A drone stands on two level skid tubes, and this part goes on each tube end as its foot.

- The tube is carbon, 16 mm outside and 14 mm inside, with a square-cut end.
- The tube's axis must be 14 mm above the ground at rest.
- A metal fitting on the same tube reaches 9.7 mm below the axis and must not strike the ground.
- A hard landing puts up to 90 N on one foot.
- It must close the tube's end against water and grit.
- It stays on in wet grass, but a crew can pull a worn one off and push a new one on by hand.
- Keep the mass low.
- 1,200 a year.

Cushion, plug and grip all come from one piece of EPDM, pressed in a mould. It is 33 mm long and closed at one end.

The bore is 15.6 mm, so it stretches 0.4 mm over the tube and needs no glue. It grips along 16.5 mm, on both sides of the cushion.

The cushion is a band of 14 mm radius, hollow inside, with a wall of 2.5 mm at its outer face, which thins to 1.4 mm where the band's sides rise from the neck. It gives way first. After 1.2 mm the beads at both ends, of 12.8 mm radius, reach the ground as well and stiffen the foot well before the metal fitting can touch.

The hollow saves mass but makes a bulge on the mould's core, 23 mm across in a 15.6 mm mouth. The rubber must stretch by 47% to come off, so the mould's sides open first and give it room. A recess in the closed end saves a little more.

The part in FreeCAD (millimetres):

```python
"""Skid cap, drawn upright: the tube's axis, level in use, is z, with the mouth at z = 0 and the closed end at the top."""

import math

import FreeCAD as App
import Part
from FreeCAD import Vector

CAP_L, CAP_END, CAP_BORE = 33, 4.5, 15.6
CAP_BAND_R, CAP_BEAD_R, CAP_NECK_R, CAP_BAND_W, CAP_BEAD_W = 14, 12.8, 11, 10.5, 6
CAP_HOLLOW_R, CAP_HOLLOW_W, CAP_HOLLOW_FLANK = 11.5, 7, 2.5  # the band is a hollow cushion
CAP_RECESS_D, CAP_RECESS_DEPTH = 13, 2.5  # in the closed end, inside the tube's rim


def half_section(points, radii):
    """Face in the XZ plane through (x, z) points, with the corners in radii rounded."""
    corners = [Vector(x, 0, z) for x, z in points]
    bends = []
    for i, p in enumerate(corners):
        radius = radii.get(points[i])
        if radius is None:
            bends.append([p])
            continue
        u = (corners[i - 1] - p).normalize()
        v = (corners[(i + 1) % len(corners)] - p).normalize()
        half_angle = u.getAngle(v) / 2
        setback = radius / math.tan(half_angle)
        middle = p + (u + v).normalize() * (radius / math.sin(half_angle) - radius)
        bends.append([p + u * setback, middle, p + v * setback])
    edges = []
    for i, bend in enumerate(bends):
        edges.append(Part.LineSegment(bends[i - 1][-1], bend[0]).toShape())
        if len(bend) == 3:
            edges.append(Part.Arc(*bend).toShape())
    return Part.Face(Part.Wire(edges))


def cap_outside():
    """Half section of a skid cap without its bore; its mouth is at 0."""
    band_from, band_to = (CAP_L - CAP_BAND_W) / 2, (CAP_L + CAP_BAND_W) / 2
    beads = [(CAP_BEAD_R, 0), (CAP_BEAD_R, CAP_BEAD_W), (CAP_BEAD_R, CAP_L - CAP_BEAD_W), (CAP_BEAD_R, CAP_L)]
    band = [(CAP_BAND_R, band_from), (CAP_BAND_R, band_to)]
    points = [(0, 0), *beads[:2], (CAP_NECK_R, CAP_BEAD_W + 0.8), (CAP_NECK_R, band_from - 0.3), *band, (CAP_NECK_R, band_to + 0.3),
              (CAP_NECK_R, CAP_L - CAP_BEAD_W - 0.8), *beads[2:], (0, CAP_L)]
    radii = {beads[0]: 2.5, beads[3]: 2.5}
    radii.update({p: 1 for p in beads[1:3] + band})
    return half_section(points, radii)


def cap_inside():
    """Half section of a skid cap's bore, which grips the tube on both sides of the cushion."""
    r, floor = CAP_BORE / 2, CAP_L - CAP_END
    hollow = [(CAP_HOLLOW_R, (CAP_L + side * CAP_HOLLOW_W) / 2) for side in (-1, 1)]
    recess = [(CAP_RECESS_D / 2, floor), (CAP_RECESS_D / 2, floor + CAP_RECESS_DEPTH), (0, floor + CAP_RECESS_DEPTH)]
    points = [(0, 0), (r, 0), (r, hollow[0][1] - CAP_HOLLOW_FLANK), *hollow, (r, hollow[1][1] + CAP_HOLLOW_FLANK), (r, floor), *recess]
    return half_section(points, {p: 1 for p in [*hollow, recess[1]]})


outside = cap_outside().revolve(Vector(0, 0, 0), Vector(0, 0, 1), 360)
inside = cap_inside().revolve(Vector(0, 0, 0), Vector(0, 0, 1), 360)
cap = outside.cut(inside)

result = cap
Part.show(result)
```
